- Closes the open end of a drone's tubular landing skid against mud and water.
- It also keeps a foam cushion from sliding off that end, and takes the first knock when the skid runs into something.
- Skid: round tube, 19.05 mm outside and 16.05 mm inside, cut square.
- Cushion: 40 mm outside, pushed on the skid until flush with its end.
- It goes in by hand and must stay in through rough landings.
- Sun, mud and crop chemicals, 0 to 50 °C.
- 12,000 a year.

Pushed in by hand, yet tight enough to stay: that suggests rubber with some interference. EPDM stands sun and water, and the piece is pressed in a simple shut mould.

The spigot is 16.65 mm across, 0.6 mm over the tube's bore, and 12 mm long. It is hollow with a 3 mm wall, so it can give inward as it enters; a solid one would be much harder to push in. Its end is tapered to find the bore.

The head is 39.6 mm across, which covers the cushion's end without standing proud of it. It is 5 mm thick, and a 3 mm radius round its outer edge lets it slide over stubble.

CAD program (CadQuery, mm):

```python
"""Skid plug."""

import cadquery as cq

SKID_D = 19.05
SKID_WALL = 1.5
CUSHION_D = 40

spigot = SKID_D / 2 - SKID_WALL + 0.3
plug = cq.Workplane("XY").circle(CUSHION_D / 2 - 0.2).extrude(5).faces(">Z").edges().fillet(3)
plug = plug.union(
    cq.Workplane("XZ")
    .polyline([(spigot - 3, 0), (spigot, 0), (spigot, -11), (spigot - 1, -12), (spigot - 3, -12)])
    .close()
    .revolve(360, (0, 0), (0, 1))
)

result = plug
```
